Two driven wheels of a guided vehicle turn on one fixed axle. Measured each way from its middle, it passes through a 20 mm reamed hole in a carrier leg from 86 to 92.4 mm, then through two ball bearings of 20 mm bore, centred at 107 and 173 mm. The sleeves and bearing rings threaded on it end at 180 mm, and they must be clamped endwise against the legs. A wheel's load acts at 160 mm: 900 N upward over a floor joint, with 400 N of drive along the floor. Its gear adds 714 N vertically and 260 N horizontally at 110 mm. One is needed per vehicle, 40 a year.

The axle doesn't rotate, so it needs no keys or shoulders. A plain ground bar will do, if the sleeves set every position along it.

The worst section is at the leg's outer face. The vertical moment is 900 × 67.7 + 714 × 17.7 = 73.6 N·m, and the horizontal one 400 × 67.7 + 260 × 17.7 = 31.7 N·m. Together that is 80 N·m, or 102 MPa in a 20 mm bar. Hardened shaft steel takes that easily, and it comes ground to a bearing fit, so its diameter needs no work.

Its core stays soft, and each end is tapped M10, 24 mm deep, for a screw and washer that clamp the stack. I make the bar 358 mm long, 1 mm short of the stack at each end. Otherwise the washer would land on the axle and leave the bearings loose.

The part in CadQuery (millimetres):

```python
"""Axle, along Z with one end on z = 0; its middle, from which the brief measures, is at z = 179."""

import cadquery as cq

PITCH = {3: 0.5, 4: 0.7, 5: 0.8, 6: 1, 8: 1.25, 10: 1.5, 12: 1}  # coarse pitches, except the fine thread M12 x 1
CORE = {3: 2.5, 4: 3.3, 5: 4.2, 6: 5, 8: 6.8, 10: 8.5, 12: 11}
WHEEL_W = 40
TRACK = 320
AXLE_D = 20
AXLE_L = TRACK + WHEEL_W - 2
AXLE_TAP = 24


def turned(*profile):
    """A round body about Z from its half section, given as (diameter, z)."""
    return (
        cq.Workplane("XZ")
        .polyline([(d / 2, z) for d, z in profile])
        .close()
        .revolve(360, (0, 0), (0, 1))
    )


def blind_thread(d, depth):
    """Half section of a tapped hole, from the drill's point to its mouth on z = 0."""
    drilled = depth + 3 * PITCH[d]
    return [(0, drilled + 0.3 * CORE[d]), (CORE[d], drilled), (CORE[d], depth), (d, depth), (d, 0)]


d = AXLE_D
length = AXLE_L
thread = 10
depth = AXLE_TAP

hole = blind_thread(thread, depth)

result = turned(*hole, (d, 0), (d, length), *[(a, length - z) for a, z in reversed(hole)])
```
